Six of these hold the seals of an air valve's spool in a 17 mm bore and carry the stack's thrust past the ports, so 300,000 are needed a year. From the seal's mid-plane, a ring closes the station at -0.9 mm, with a lip 12 mm across that reaches in to -0.45 mm behind the seal's rim, and the next piece's flat back, covering at least 12 to 16 mm across, stands at +7.8 mm; between them the part must lock a T-section rubber seal (rim 12.1 to 14 mm across and 1.7 mm wide, web 0.8 mm), seat a 15 × 1 mm O-ring against the bore, clear a 10 mm spool, and let air in from all round between +1.7 and +7.8 mm. Nothing here moves but the spool, which is greased; the air is at up to 10 bar and -5 to 50 °C, which loads the stack with 148 N along its axis.

Two seals and an open port have to fit into 8.7 mm of length, under 148 N. The cage is injection moulded in PBT-GF30, which is stiff and takes up little water, so the stack keeps its length.

A nest 1.8 mm wide serves both seals. Its 13.8 mm inside grips the seal's rim by 0.1 mm a side. Its 15.4 mm outside leaves the O-ring 0.8 mm to the bore, a squeeze of 20%. A 12 mm lip stands 0.45 mm from the mid-plane and hooks 0.4 mm behind the rim, so pressure can't draw the seal inward. The 10.4 mm hole clears the spool by 0.2 mm a side.

Six legs carry the thrust and leave the port open all round. They are 1.8 mm square, drafted to 1.69 mm at the tips: 148 / (6 × 2.8) = 9 N/mm². The gate sits on a separate post that ends 0.6 mm short of the legs, so its stub can't hold the stack apart.

CAD program (FreeCAD, mm):

```python
"""Cage."""

from math import cos, radians, sin, tan

import FreeCAD as App
import Part
from FreeCAD import Vector

DRAFT = 0.5
EDGE_R = 0.3
PITCH = 9.5
LEAD_IN = 0.4
CAGE_D, CAGE_ID, RING_T, LIP_D, LIP_GAP, NEST_ID, NEST_OD, NEST_W = 16.9, 10.4, 0.8, 12, 0.9, 13.8, 15.4, 1.8
LEGS, LEG_W, LEG_CIRCLE = 6, 1.8, 14.1
GATE_SUNK = 0.6
GATE_POST = 1.5
BREAK = 0.15
X = Vector(1, 0, 0)


def cored(d, start, way, length):
    """A moulded round, d across at its start and drafted from there."""
    return Part.makeCone(d / 2, d / 2 - length * tan(radians(DRAFT)), length, start, way)


def make_cage_ring():  # closes the grooves of both seals
    face = NEST_W / 2
    back = face + RING_T
    points = [
        Vector(LIP_GAP / 2, CAGE_ID / 2, 0),
        Vector(LIP_GAP / 2, LIP_D / 2, 0),
        Vector(face, LIP_D / 2, 0),
        Vector(face, CAGE_D / 2, 0),
        Vector(back - LEAD_IN, CAGE_D / 2, 0),
        Vector(back, CAGE_D / 2 - LEAD_IN, 0),
        Vector(back, CAGE_ID / 2 + BREAK, 0),
        Vector(back - BREAK, CAGE_ID / 2, 0),
    ]
    profile = Part.Face(Part.makePolygon(points + points[:1]))
    return profile.revolve(Vector(0, 0, 0), X, 360)


def leg_profile(x, inset):
    """A leg's rounded square at x, drawn in by inset all round."""
    c = LEG_W / 2 - EDGE_R
    r = EDGE_R - inset
    centre = Vector(x, LEG_CIRCLE / 2, 0)
    edges = []
    for i in range(4):
        turn = App.Rotation(X, 90 * i)
        start, middle, end, following = [
            centre + turn.multVec(Vector(0, y, z))
            for y, z in (
                (c + r, c),
                (c + r * cos(radians(45)), c + r * sin(radians(45))),
                (c, c + r),
                (-c, c + r),
            )
        ]
        edges.append(Part.Arc(start, middle, end).toShape())
        edges.append(Part.LineSegment(end, following).toShape())
    return Part.Wire(edges)


back = NEST_W / 2 + RING_T

nest = Part.makeCylinder(NEST_OD / 2, NEST_W, Vector(-NEST_W / 2, 0, 0), X)
nest = nest.cut(Part.makeCylinder(NEST_ID / 2, NEST_W, Vector(-NEST_W / 2, 0, 0), X))

leg_l = PITCH - 2 * back
leg = Part.makeLoft([leg_profile(back, 0), leg_profile(back + leg_l, leg_l * tan(radians(DRAFT)))], True, True)
legs = [leg.rotated(Vector(0, 0, 0), X, i * 360 / LEGS) for i in range(LEGS)]

post = cored(GATE_POST, Vector(back, 0, LEG_CIRCLE / 2), X, leg_l - GATE_SUNK)  # a short post for the gate

result = make_cage_ring().multiFuse([nest, post] + legs).removeSplitter()
Part.show(result)
```
